This shaft carries a bevel pinion into the axle of a small field robot and takes its torque from a jaw coupling. Measured along the shaft from the bevel gears' apex, the pinion has a 10 mm bore from 25 to 43 mm, with a 3 mm cross pin at 39. A pack of shim rings 10 x 16, nominally 1 mm thick, follows; it is made up at assembly to set the gears' backlash. Two bearings 12 x 28 x 8 lie at 44 to 52 and 56 to 64, with a loose spacer between their inner rings. The coupling's 10 mm bore starts at 66 and is 18.5 deep, with a 3 mm pin at 75. Peak torque is 14.5 N m at low speed, top speed 617 rpm. The teeth then push sideways with 1.3 kN at 29 mm. The pinion end runs in grease. Two are needed a year.

The overhung pinion sets the strength. The weakest section is at the pin hole, 10 mm from the load, where π x 10³/32 − 3 x 10²/6 = 48 mm³ is left. There 1,300 N x 10 mm gives 270 MPa of bending, with 99 MPa of torsion: about 320 MPa combined. Hardened and tempered 42CrMo4 yields at more than twice that.

All features are round, so I turn the shaft from bar in two set-ups and drill the coupling's pin hole in a jig. The pinion's pin hole, drawn at its nominal 39 mm, waits for assembly: drilled beforehand, it would fix the pinion there whatever the shims. Once they are chosen, I push the pinion against them, cover the bearings and drill the shaft through the pinion's own hole. Pins avoid keyways, which would need a further set-up on the mill.

- The journal is 12.006 mm, a light press in the bearings.
- A 16 mm collar, 2 mm wide, stops the far bearing's inner ring and sets the coupling's place.
- The journal begins at 44.5 mm, half a millimetre inside the first bearing, so the shim bears on the ring and not on the shaft's step.
- The ends are 9.98 mm, to slide into pinion and coupling by hand.
- The shaft starts at 26 mm, inside the pinion's face, and ends 17 mm deep in the coupling.

The steel is left plain, so the coupling end needs a film of oil against rust.

The part in OpenSCAD (millimetres):

```openscad
// Pinion shaft.

$fn = 96;

LEAD_IN = 0.5;
PRESS = 0.006;  // K7 seats and k6 journals, for bearings with C3 clearance
// shafts in 6001 bearings, their pinned ends and their shoulders
JOURNAL = 12;
SHAFT_END = 10;
COLLAR = 16;
CARTRIDGE_L = 20;
PINION_END = 44;
PINION_PIN = 39;
// how far a shaft end enters a coupling, its pin, and the pinion shaft's shoulder
PLUG_IN = 17;
PLUG_PIN = 9;
PINION_COLLAR = 2;

start = 26;
end = PINION_END + CARTRIDGE_L + PINION_COLLAR;
pin_d = 3;

// The shaft turned about z, with a lead-in at both ends.
module turned_shaft() {
    r_end = (SHAFT_END - 0.02) / 2;
    r_journal = (JOURNAL + PRESS) / 2;
    r_collar = COLLAR / 2;
    top = end + PLUG_IN;

    rotate_extrude()
        polygon([
            [0, start],
            [r_end - LEAD_IN, start],
            [r_end, start + LEAD_IN],
            [r_end, PINION_END + LEAD_IN],
            [r_journal, PINION_END + LEAD_IN],
            [r_journal, end - PINION_COLLAR],
            [r_collar, end - PINION_COLLAR],
            [r_collar, end],
            [r_end, end],
            [r_end, top - LEAD_IN],
            [r_end - LEAD_IN, top],
            [0, top]
        ]);
}

module pinion_shaft() {
    difference() {
        turned_shaft();

        // pinion pin, along x
        translate([0, 0, PINION_PIN])
            rotate([0, 90, 0])
                cylinder(d = pin_d, h = 2 * COLLAR, center = true);

        // coupling pin, along y
        translate([0, 0, end + PLUG_PIN])
            rotate([90, 0, 0])
                cylinder(d = pin_d, h = 2 * COLLAR, center = true);
    }
}

pinion_shaft();
```
